First gear of a robot's base swing, on the motor shaft. Distances are from the motor's mounting face, in mm.

- Shaft: 35 across, shoulder at 5, end at 55, with an M12 thread in the end and a 10 × 8 × 32 key standing 3 proud.
- Mating wheel: 104 teeth, module 2.5, 20 degrees, 162.5 between centres; its teeth lie from 48 to 68, with tips bevelled 2.5 on the motor's side.
- The gear enters with the motor through a 114.3 opening and must find its mesh blind.
- Peak torque 115 N m, up to 3,000 rpm, in grease, with frequent reversals.
- Little backlash, for accuracy.
- 600 a year.

The centre distance leaves 2 × 162.5 / 2.5 − 104 = 26 teeth. At the peak they carry 115 / 0.0325 = 3.5 kN. Over 15 mm of full-height contact that bends them with about 3,540 / (15 × 2.5 × 0.35) = 270 MPa, reversing. 16MnCr5, hobbed and case-hardened, suits that. The flanks are ground afterwards, with each tooth 0.08 mm thin for backlash.

The wheel reaches 13 mm beyond the shaft's end, so the pinion is 63 mm long: a hub 52 mm across against the shoulder, then 22 mm of teeth that cover the wheel's 20. The free end has a recess 45 mm wide and 12 mm deep for a large washer under the M12 screw. Its floor stands 1 mm past the shaft's end, so the screw clamps the gear and not the shaft.

The tips at the free end are bevelled by 2.5 mm to lead them into mesh.

The model, in build123d:

```python
"""Pinion 1. z = 0 is the hub's end on the shaft's shoulder, 5 mm from the motor's mounting face; z points away from the motor."""

import math
from collections import namedtuple
from build123d import *

X, Y, Z = Vector(1, 0, 0), Vector(0, 1, 0), Vector(0, 0, 1)
PITCH = {3: 0.5, 4: 0.7, 5: 0.8, 6: 1, 8: 1.25, 10: 1.5, 12: 1.75, 16: 2}
CLEAR = {3: 3.4, 4: 4.5, 5: 5.5, 6: 6.6, 8: 9, 10: 11, 12: 13.5, 16: 18}  # ISO 273, medium; M16 takes the whole-number drill
HEAD = {3: (5.5, 2.5), 4: (7, 3), 5: (8.5, 4), 6: (10, 5), 8: (13, 6), 10: (16, 8), 12: (18, 10), 16: (24, 14)}  # across, key
LEAD = 0.8  # lead-in of every seat and spigot
Plug = namedtuple("Plug", "thread pitch engaged d length block rise")  # block and rise: half the width of its socket, and its axis over the motor
M23, M40 = Plug(23, 1, 8, 28, 50, 14, 18), Plug(40, 1.5, 10, 46, 80, 22, 26)
Motor = namedtuple("Motor", "frame pilot circle screw flange body cap shaft reach collar key end sockets plug_way o_ring")
LARGE = Motor(176, 114.3, 200, 12, 18, 246, 22, 35, 55, 5, (10, 8, 32, 5), 12, [(0, -190, M40), (0, -230, M23)], -Y, (118, 2))
END_WASHER = {12: (44, 4), 8: (28, 3), 6: (22, 2)}
Gear = namedtuple("Gear", "module teeth face length bore hub sunk", defaults=[0])
PINION1 = Gear(2.5, 26, 22, 63, LARGE.shaft, 52, 12)
BACKLASH = 0.08  # off each gear. A gear grinder finishes the hardened flanks to ISO 1328 grade 6; they are drawn at their ground size here, and the hob leaves stock on them


def aim(at, way, x=None):
    """A place whose z points along way."""
    way = Vector(way).normalized()
    return Plane(Vector(at), x_dir=x or (Y if abs(way.X) > 0.99 else X - way * way.X), z_dir=way).location


def spot(place, x=0, y=0, z=0):
    return (place * Pos(x, y, z)).position


def way_of(place, way=Z):
    return spot(place, *way) - place.position


def polar(radius, angle):
    return radius * math.cos(math.radians(angle)), radius * math.sin(math.radians(angle))


def ring(place, d, count, z=0, start=0):
    return [spot(place, *polar(d / 2, start + k * 360 / count), z) for k in range(count)]


def corners(w, h):
    return [(u * w / 2, v * h / 2) for u, v in ((-1, -1), (1, -1), (1, 1), (-1, 1))]


def outline(points):
    """A face through (u, v) corners; a third number rounds that corner."""
    runs, flat = [], [Vector(p[0], p[1]) for p in points]
    for k, point in enumerate(points):
        here, radius = flat[k], point[2] if len(point) > 2 else 0
        a, b = (flat[k - 1] - here).normalized(), (flat[(k + 1) % len(flat)] - here).normalized()
        half = math.acos(max(-1, min(1, a.dot(b)))) / 2
        runs.append([here + a * (radius / math.tan(half)), here + (a + b).normalized() * (radius / math.sin(half) - radius), here + b * (radius / math.tan(half))] if radius else [here])
    edges = []
    for run, following in zip(runs, runs[1:] + runs[:1]):
        if len(run) == 3:
            edges.append(Edge.make_three_point_arc(*run))
        if (run[-1] - following[0]).length > 1e-6:
            edges.append(Edge.make_line(run[-1], following[0]))
    return Face(Wire(edges))


def panel(w, h, r=0, at=(0, 0)):
    return outline([(at[0] + u, at[1] + v, r) for u, v in corners(w, h)])


def disc(d, at=(0, 0)):
    return Face(Wire.make_circle(d / 2, Plane((at[0], at[1], 0))))


def obround(a, b, d):
    a, b = Vector(*a), Vector(*b)
    along = (b - a).normalized() * (d / 2)
    side = Z.cross(along)
    return Face(Wire([Edge.make_line(a - side, b - side), Edge.make_three_point_arc(b - side, b + along, b + side),
                      Edge.make_line(b + side, a + side), Edge.make_three_point_arc(a + side, a - along, a - side)]))


def along_z(face, start, end, mode=Mode.ADD, place=Location()):
    return extrude(place * Pos(0, 0, start) * face, amount=end - start, dir=way_of(place), mode=mode)


def spun(profile, place=Location(), mode=Mode.ADD):
    """Revolves a closed (radius, height) profile about the z of place."""
    return revolve(place * (Plane.XZ * outline(profile)), axis=Axis(place.position, way_of(place)), mode=mode)


Flat = namedtuple("Flat", "name at way size")
Seat = namedtuple("Seat", "name at way d depth fit", defaults=[False])
Slot = namedtuple("Slot", "name at way d depth travel blind", defaults=[False])
Mouth = namedtuple("Mouth", "name at way d depth", defaults=[LEAD])
Land = namedtuple("Land", "name at way face run d size", defaults=[12, 60])
Holes = namedtuple("Holes", "name at way d depth kind pitch jig", defaults=["drill", None, False])  # drill, sink, ream, blind ream, tap, tap through, cone
POINT, JIG_POINT = math.tan(math.radians(20)), math.tan(math.radians(31))  # of 140 degree carbide drills, and of the 118 degree ones that go through a jig


def tap_drill(holes):
    pitch = holes.pitch or PITCH[holes.d]
    return round(holes.d - pitch + 0.01, 1), pitch


def cutter_profile(cut):
    r, depth = cut.d / 2, cut.depth
    if isinstance(cut, Mouth):
        return [(0, 0), (r + depth, 0), (r, -depth), (0, -depth)]
    if isinstance(cut, Seat):
        mouth = [(r + LEAD, 0), (r, -LEAD)] if cut.fit else [(r, 0)]
        return [(0, 0), *mouth, (r, -depth), (0, -depth)]
    if cut.kind == "cone":
        return [(0, 0), (r, 0), (0, -r)]
    point, run_out = (JIG_POINT, 0.5) if cut.jig else (POINT, 1)
    if cut.kind == "blind ream":
        return [(0, 0), (r, 0), (r, -depth), (r - 0.1, -depth), (r - 0.1, -depth - run_out), (0, -depth - run_out - (r - 0.1) * point)]
    if cut.kind == "tap":
        core, pitch = tap_drill(cut)
        return [(0, 0), (r, 0), (r, -depth), (core / 2, -depth), (core / 2, -depth - 3 * pitch), (0, -depth - 3 * pitch - core / 2 * point)]
    return [(0, 0), (r, 0), (r, -depth), (0, -depth - (r * point if cut.kind == "drill" else 0))]


def machine(cuts):
    """Takes seats, slots and holes out of the part that is being built."""
    tools = []
    for cut in cuts:
        if isinstance(cut, Slot):
            tool = Solid.extrude(obround((-cut.travel / 2, 0), (cut.travel / 2, 0), cut.d), -Z * cut.depth)
        elif isinstance(cut, Land):
            tools.append(aim(cut.at + cut.face * (cut.d / 2), cut.way, cut.run) * Solid.extrude(obround((0, 0), (cut.size, 0), cut.d), Z * cut.size))
            continue
        elif not isinstance(cut, Flat):
            tool = Solid.revolve(Plane.XZ * outline(cutter_profile(cut)), 360, Axis.Z)
        else:
            continue
        tools += [aim(at, cut.way) * tool for at in ([cut.at] if isinstance(cut, (Seat, Mouth)) else cut.at)]
    add(tools, mode=Mode.SUBTRACT, clean=False)


def toothed(gear):
    """The outline of a 20 degree involute spur gear with a tooth on +x."""
    pitch, angle = gear.module * gear.teeth / 2, math.radians(20)
    base, root, tip = pitch * math.cos(angle), pitch - 1.25 * gear.module, pitch + gear.module
    involute = lambda a: math.tan(a) - a
    half = lambda r: math.degrees((math.pi * gear.module / 2 - BACKLASH) / (2 * pitch) + involute(angle) - involute(math.acos(min(base / r, 1))))
    radii = [max(base, root) + (tip - max(base, root)) * (k / 5) ** 1.5 for k in range(6)]
    step, edges = 360 / gear.teeth, []
    for k in range(gear.teeth):
        at = lambda r, a: Vector(*polar(r, k * step + a))
        rising, falling = [at(r, -half(r)) for r in radii], [at(r, half(r)) for r in radii[::-1]]
        edges += [Edge.make_spline(rising), Edge.make_three_point_arc(rising[-1], at(tip, 0), falling[0]), Edge.make_spline(falling),
                  Edge.make_three_point_arc(at(root, half(root)), at(root, step / 2), at(root, step - half(root)))]
        if base > root:
            edges += [Edge.make_line(at(root, -half(root)), rising[0]), Edge.make_line(falling[-1], at(root, half(root)))]
    return Face(Wire(edges))


def tip_d(gear):
    return gear.module * (gear.teeth + 2)


def keyway(motor):
    """Width of the DIN 6885 keyway in a hub on that shaft, and its floor from the axis."""
    width, height, _, depth = motor.key
    return width, motor.shaft / 2 + height - depth + 0.3


def cut_keyway(motor, start, end):
    width, floor = keyway(motor)
    along_z(panel(floor, width, 0, (floor / 2, 0)), start, end, Mode.SUBTRACT)


def bore_profile(d, start, end):
    return [(0, start), (d / 2 + LEAD, start), (d / 2, start + LEAD), (d / 2, end - LEAD), (d / 2 + LEAD, end), (0, end)]


def wheel_recess(gear, screws):
    """Radius and floor of the recess that takes the screws' heads."""
    circle, _, d = screws
    return circle / 2 + HEAD[d][0] / 2 + 2.5, gear.length - d - 1


def wheel_cuts(gear, screws):
    circle, count, d = screws
    floor = wheel_recess(gear, screws)[1]
    return [Holes("Hub screws", ring(Location(), circle, count, floor), Z, CLEAR[d], floor + 1)]


gear = PINION1
motor = LARGE
screws = None

with BuildPart() as spur:
    along_z(toothed(gear), gear.length - gear.face, gear.length)
    if gear.hub:
        along_z(disc(gear.hub), 0, gear.length - gear.face)
    tip, lead = tip_d(gear) / 2, gear.module
    spun([(tip - lead, gear.length), (tip + 1, gear.length - lead - 1), (tip + 1, gear.length)], mode=Mode.SUBTRACT)  # leads the teeth into mesh
    spun(bore_profile(gear.bore, 0, gear.length), mode=Mode.SUBTRACT)
    if gear.sunk:
        along_z(disc(END_WASHER[motor.end][0] + 1), gear.length - gear.sunk, gear.length, Mode.SUBTRACT)
    if motor:
        cut_keyway(motor, 0, gear.length)
    else:
        radius, floor = wheel_recess(gear, screws)
        along_z(disc(2 * radius), floor, gear.length, Mode.SUBTRACT)
        machine(wheel_cuts(gear, screws))

result = spur.part
```
